- The turning magnetic core of an induction motor, at up to 150,000 rpm in vacuum, where it can hardly lose heat.
- Datum: the shaft axis.
- Shaft: steel, 12.03 mm in diameter. The core must stay tight on it at top speed.
- Cage: 16 copper bars of 2 mm diameter run through the core on a circle of 16.8 mm. They are brazed into a copper ring at each end, the rings 48 mm apart.
- Stator: bore 21 mm, 12 slots, 48 mm long. The bearings let the armature move 0.025 mm sideways.
- Number: 400 a year.

Twelve stator slots pass the surface 2,500 times a second, so the iron sees a ripple of 30 kHz. In solid steel that would make heat which the vacuum keeps in. The core is therefore stacked from laser-cut 0.2 mm sheets of NO20, held together by the cage's bars.

It is 48 mm long and 20.4 mm in diameter, ground after stacking, with 0.3 mm of air to the stator. The holes for the bars are 2.1 mm, so the stack slides over them. They leave a 0.75 mm bridge to the outside and teeth 1.18 mm wide between the bars. At top speed each bar pushes outwards with 58 N per millimetre of length, and the iron outside it with about 86 N, so a tooth carries up to 144 / 1.18 = 122 MPa.

The bore is 12.00 mm, 0.03 mm under the shaft, and is shrunk on. Laser cutting can't hold such a fit, so the sheets are cut with a bore 0.2 mm smaller, and the stack is honed to between 12.000 and 12.004 mm once the cage is brazed. Spin would put about 174 MPa at the bore of a plain ring. Even doubled for the bars' holes, that opens it by 12 × 348 / 200,000 = 0.02 mm, so some grip remains.

Tight on the shaft, the bore is stretched by nearly 0.03 / 12 = 0.25%. Elastic steel would need 500 MPa for that, and NO20 yields at about 400 MPa, so the bore gives a little when it is shrunk on and first run up. That does not free it: spin alone, at 348 MPa, stays below the yield, and the bore gives only as far as the shaft pushes it. But the reserve is small, and the give can shift the balance, so each armature must be run to top speed once before its final balancing.

The model, in build123d:

```python
"""Armature core."""

from collections import namedtuple
from math import cos, radians, sin
from build123d import *

STATOR_L = 48
CORE_R = (6, 10.2)
CAGE_BARS = 16
CAGE_R = 8.4
CAGE_D = 2
UP = (0, 0, 1)
ON = (Align.CENTER, Align.CENTER, Align.MIN)
Holes = namedtuple("Holes", "at along d depth tap ream sink", defaults=(0, False, 0))  # tap: the thread's pitch; sink: the countersink's diameter


def facing(at, way):
    return Plane(at, z_dir=way).location


def on_circle(r, count, start, z):
    return [(r * cos(radians(start + 360 * k / count)), r * sin(radians(start + 360 * k / count)), z) for k in range(count)]


def turned(profile):
    """A body of revolution from its (r, z) outline."""
    with BuildPart() as p:
        with BuildSketch(Plane.XZ):
            Polygon(*profile, align=None)
        revolve(axis=Axis.Z)
    return p.part


def ring(inner, outer, low, high):
    return turned([(inner, low), (outer, low), (outer, high), (inner, high)])


def drill(*groups):
    """Drilled holes; a tapped one is plain at its major diameter, over a pilot three pitches deeper."""
    for h in groups:
        with Locations(*[facing(at, h.along) for at in h.at]):
            Cylinder(h.d / 2, h.depth, align=ON, mode=Mode.SUBTRACT)
            if h.tap:
                Cylinder((h.d - h.tap) / 2, h.depth + 3 * h.tap, align=ON, mode=Mode.SUBTRACT)
            if h.sink:
                Cone(h.sink / 2, 0, h.sink / 2, align=ON, mode=Mode.SUBTRACT)


CAGE = on_circle(CAGE_R, CAGE_BARS, 0, 0)

with BuildPart() as p:
    add(ring(*CORE_R, 0, STATOR_L))
    drill(Holes(CAGE, UP, CAGE_D + 0.1, STATOR_L))

result = p.part
```
